The thumb of a robot hand is swung by a servo through a crank and a flat link. Design the crank's main piece; a separate cap closes over the link and holds the far end of the link's pin.

- Servo horn, heights from the servo's face: hub 7 mm across from 0.5 to 4.1 mm; two arms 4.4 mm wide up to the same height, 14.4 mm long over their round tips, with M2 threads 10 mm apart; M2 centre screw.
- Link: 2.4 mm thick, centred 6.2 mm above the face, 3.6 mm wide with a 4.8 mm eye. It turns on a 2 × 8 mm pin, 8.1 mm from the shaft.
- Motion: 107° back and forth; the link swings across the crank's face. Seen from the cap, it points from 36° to 142° anticlockwise of the line from the shaft out through the pin.
- Load: 0.59 N m at stall, and up to about 120 N in the link near the ends of travel.
- Room: 10.5 mm above the face, cap included; a wall 8.7 mm from the shaft on the side away from the pin.
- The servo runs warm. 300 a year.

The link pushes and pulls with up to 120 N, so its pin is held on both sides: 3 mm deep in this piece, and again in the cap. The hole's lead-in takes 0.3 mm of that depth. Shared equally, the load is 60/(2 × 2.7) = 11 MPa here, low enough for PETG beside a warm servo. The piece is printed flat and solid.

It is a 16.5 mm disc, which clears the near wall by about 0.5 mm. A nose on one side leaves 1.6 mm of plastic round the pin.

The horn lies in a pocket underneath with 0.1 mm of play, so its arms carry the torque. They are turned 130° from the pin, which keeps the pocket away from the pin's hole.

On top, a raised sector 3 mm high spaces the cap and gives the 2.4 mm link 0.6 mm of play. The rest of the face is open for the link to swing. The sector has two pilots for the cap's screws, and a clear hole for a third that reaches into the horn and ties cap, crank and horn together.

CAD program (CadQuery, mm):

```python
"""Swing crank."""

import math
import cadquery as cq

PIN_TIGHT = 1.97
PILOT = 1.6
SCREW_CLEAR = 2.3
HEAD_CLEAR = 4.3
LEAD_IN = 0.3
FAR = 70  # reach of a cut that runs right through
CRANK = 8.1
CRANK_D = 16.5
CRANK_TOP = 4.7
LINK_GAP = 3
CAP_SCREW_R, CAP_SCREWS, CRANK_HORN = 5.6, (-75, -185), -130  # the third screw goes into the horn
HORN_HUB = 7
HORN_ARM = 4.4
HORN_HOLES = 10
HORN_FOOT = 0.5
HORN_TOP = 4.1
HORN_PLAY = 0.1
SPOOL_FOOT = 0.5


def pin_hole(centre, d, length, reach=4):
    """A reamed hole with a lead-in at each end of this length; the pin is pressed in until 5 mm of it stand out."""
    end, mouth = length / 2, d / 2 + LEAD_IN
    half = [(d / 2, end - LEAD_IN), (mouth, end), (mouth, end + reach), (0, end + reach)]
    return (
        cq.Workplane("XZ", origin=centre)
        .polyline(half + [(r, -z) for r, z in reversed(half)])
        .close()
        .revolve(360, (0, 0, 0), (0, 1, 0))
    )


def polar(radius, angle):
    return radius * math.cos(math.radians(angle)), radius * math.sin(math.radians(angle))


def horn_pocket(angle):
    """The hub and two arms of a servo horn; grown and cut, the pocket by which it drives the crank."""
    hub_r = HORN_HUB / 2 + HORN_PLAY
    arm = HORN_ARM + 2 * HORN_PLAY
    hub = (
        cq.Workplane("XZ")
        .polyline([
            (0, HORN_FOOT),
            (hub_r + LEAD_IN, HORN_FOOT),
            (hub_r, HORN_FOOT + LEAD_IN),
            (hub_r, HORN_TOP),
            (0, HORN_TOP),
        ])
        .close()
        .revolve(360, (0, 0, 0), (0, 1, 0))
    )
    arms = (
        cq.Workplane("XY", origin=(0, 0, HORN_FOOT))
        .slot2D(HORN_HOLES + arm, arm, angle)
        .extrude(HORN_TOP - HORN_FOOT)
    )
    return hub.union(arms)


def crank_disc(z0, z1):
    plane = cq.Workplane("XY", origin=(0, 0, z0))
    nose = (
        plane.polyline([polar(CRANK_D / 2 - 0.1, -48), (CRANK + 3.8, 0), polar(CRANK_D / 2 - 0.1, 48)])
        .close()
        .extrude(z1 - z0)
        .edges("|Z")
        .edges(">X")
        .fillet(2.6)
    )
    return (
        plane.circle(CRANK_D / 2)
        .extrude(z1 - z0)
        .union(nose)
        .cut(pin_hole((CRANK, 0, (z0 + z1) / 2), PIN_TIGHT, z1 - z0))
    )


def make_swing_crank():
    swing = (
        cq.Workplane("XY")
        .polyline([(0, 0), polar(20, -45), (20, 20), (-10, 20), polar(20, -208)])
        .close()
        .extrude(FAR)
    )
    rim = (
        cq.Workplane("XY", origin=(0, 0, CRANK_TOP))
        .circle(CRANK_D / 2)
        .circle(HEAD_CLEAR / 2)
        .extrude(LINK_GAP)
        .cut(swing)
    )
    return (
        crank_disc(SPOOL_FOOT, CRANK_TOP)
        .union(rim)
        .cut(horn_pocket(CRANK_HORN))
        .faces(">Z")
        .workplane(origin=(0, 0, 0))
        .pushPoints([(0, 0), polar(HORN_HOLES / 2, CRANK_HORN)])
        .hole(SCREW_CLEAR)
        .faces(">Z")
        .workplane(origin=(0, 0, 0))
        .pushPoints([polar(CAP_SCREW_R, angle) for angle in CAP_SCREWS])
        .hole(PILOT)
    )


result = make_swing_crank()
```
